One wheel arm of our rail trolley rocks by up to 3.6° each way, so that all four wheels bear on twisted track. Please design the piece that ties its hinge pin to the beam.

Datum is the beam's seat face. The pin is 10 mm in diameter and 75 mm long. It lies level across the arm, 23 mm out from the seat, and must not turn or creep in your part; the arm turns on it. The arm's pocket goes over your part. It leaves 60 mm between the bush flanges along the pin, is 52 mm high, centred on the pin, and its floor is 36 mm from the seat. A 9 mm hole through the arm's nose, in line with the pin's middle, lets a key in.

The seat is 12 mm thick, with four M6 threads in a 40 × 24 mm rectangle centred under the pin, the 40 along it.

When the arm reaches its stop, the pin carries about 450 N. Wet, dusty tunnels; 30 a year.

With 450 N at the worst, clearance decides more than strength. I mill a block from 6061-T6 bar and anodise it.

It is 59.8 mm along the pin, which leaves 0.2 mm of side play between the flanges. It is 40 mm high and 34 mm deep. At 3.6° its front corners swing 20 × sin 3.6° = 1.3 mm toward the pocket's floor, and there are 2 mm.

Four M6 × 25 screws hold it. Their heads sit in 11 mm counterbores, 13 mm from the seat, so 12 mm of thread fills the seat plate. The counterbores pass the 10 mm pin hole with 1.5 mm of metal between, so the screws cannot stand much closer to the pin.

An M6 set screw comes in from the front, through the arm's access hole, and locks the pin. The pin's hole is reamed last, through the set screw's, so that no burr is left in it.

CAD program (OpenSCAD, mm):

```openscad
// Pivot block.

$fn = 96;
eps = 0.01;

CLEAR_M6 = 6.6;
END_HALF = 144;

WHEELBASE = 430;
ARM_BACK = WHEELBASE / 2 - END_HALF;
ARM_POCKET = [62, 52, 36, 9];  // wide, high, deep, corner
ARM_POCKET_AT = [0, 32];
PIVOT = [48, ARM_POCKET_AT[1]];
PIVOT_D = 10;
PIVOT_BUSH = [12, 7, 18, 1];  // outside, long, flange and its thickness
PIVOT_BLOCK = [ARM_POCKET[0] - 2 * PIVOT_BUSH[3] - 0.2, 40, 34];
PIVOT_OUT = ARM_BACK - PIVOT[0];
PIVOT_SCREWS = grid(40, 24);
PIVOT_SEAT = 13;

// The four corners of a hole pattern.
function grid(dx, dy) =
    [for (sx = [-1, 1], sy = [-1, 1]) [sx * dx / 2, sy * dy / 2]];

// Plain holes that go down from z = 0.
module holes(spots, d, depth) {
    for (p = spots)
        translate([p[0], p[1], -depth])
            cylinder(d = d, h = depth + eps);
}

// A rectangle with round corners.
module slab(width, height, radius) {
    offset(r = radius)
        square([width - 2 * radius, height - 2 * radius], center = true);
}

// Screwed to the beam's seat at z = 0; the arm's pocket goes over it
wide = PIVOT_BLOCK[0];
high = PIVOT_BLOCK[1];
deep = PIVOT_BLOCK[2];

difference() {
    linear_extrude(deep)
        slab(wide, high, radius = 5);

    translate([wide / 2, 0, PIVOT_OUT])
        rotate([0, 90, 0])
            holes([[0, 0]], PIVOT_D, wide + eps);

    translate([0, 0, deep]) {
        holes(PIVOT_SCREWS, CLEAR_M6, deep + eps);
        holes(PIVOT_SCREWS, 11, deep - PIVOT_SEAT);
        holes([[0, 0]], 6, deep - PIVOT_OUT);  // the pin's set screw
    }
}
```
